- Needed: 1,500 a year, to hold a small gear motor upright beside a sheet wall, where it drives a drawer's rack.
- Datum: the shaft's axis, at the motor's mounting face; the motor hangs below.
- Motor: 10 across the wall's direction, 12 along it, 24 long. Boss 4 across and 0.8 high; two M1.6 threads 4.5 either side of the axis, along the wall.
- Wall: inner face 8.1 from the axis, with 3.4 holes 9.5 either side of it and 10 below the datum. M3 screws come from outside, and no tool reaches a loose nut inside.
- A hub, 10 across, turns on the shaft from 3.6 above the datum. Motor screw heads, 1.6 high, must pass under it.
- Load: up to 13 N along the wall, 9.5 above the datum.
- Indoors, dry.

One bend is enough here: a shelf for the motor and a leg against the wall. I laser-cut the bracket from 1.5 mm galvanised sheet, so there is no tool to pay for.

The shelf lies on the motor's face. With the 1.6 screw heads on top it reaches 3.1, which leaves 0.5 under the hub. A 4.2 hole centres the motor's boss, and two 1.8 holes pass its screws.

The leg's outer face lies 8.1 from the axis, so its inner face clears the motor by 1.6. Its two 4.2 holes take clinch nuts, since nobody can hold a nut there. At 9.5 from the axis the nuts sit beside the 12 mm motor, not behind it. The holes begin 6.4 below the bend, so bending does not distort them. The 13 N at the rack, 19.5 above the screws, puts some 13 N on each as a couple, besides half the pull itself.

The part in CadQuery (millimetres):

```python
"""Motor bracket."""

import cadquery as cq

SIDES = (-1, 1)
CLINCH_D = 4.2
PLATE_W = 116
GUIDE_H = 8
GEAR_M = 0.8
TEETH = 16
PINION_R = GEAR_M * TEETH / 2
RACK_X = 51.5
PINION_X = RACK_X + PINION_R
BRACKET_L, BRACKET_H, BRACKET_REACH, BRACKET_SCREWS = 29, 16, 6, [(s * 9.5, -10) for s in SIDES]
SHEET = 1.5
BEND_R = 1.5
INSIDE_X = PLATE_W / 2 + GUIDE_H

BEND = BEND_R + SHEET  # from a bend's outer corner to the flat

bracket = (
    cq.Workplane("XZ")
    .moveTo(-BRACKET_REACH, 0)
    .lineTo(INSIDE_X - PINION_X - BEND, 0)
    .tangentArcPoint((BEND_R, -BEND_R))
    .lineTo(INSIDE_X - PINION_X - SHEET, -BRACKET_H)
    .lineTo(INSIDE_X - PINION_X, -BRACKET_H)
    .lineTo(INSIDE_X - PINION_X, -BEND_R)
    .tangentArcPoint((-BEND, BEND))
    .lineTo(-BRACKET_REACH, SHEET)
    .close()
    .extrude(BRACKET_L / 2, both=True)
)

# shelf: the motor's boss and its two screws
bracket = (
    bracket.copyWorkplane(cq.Workplane("XY"))
    .circle(2.1)
    .rarray(1, 9, 1, 2)
    .circle(0.9)
    .cutThruAll()
)

# leg: the clinch holes
bracket = (
    bracket.copyWorkplane(cq.Workplane("YZ"))
    .pushPoints(BRACKET_SCREWS)
    .circle(CLINCH_D / 2)
    .cutThruAll()
)

result = bracket
```
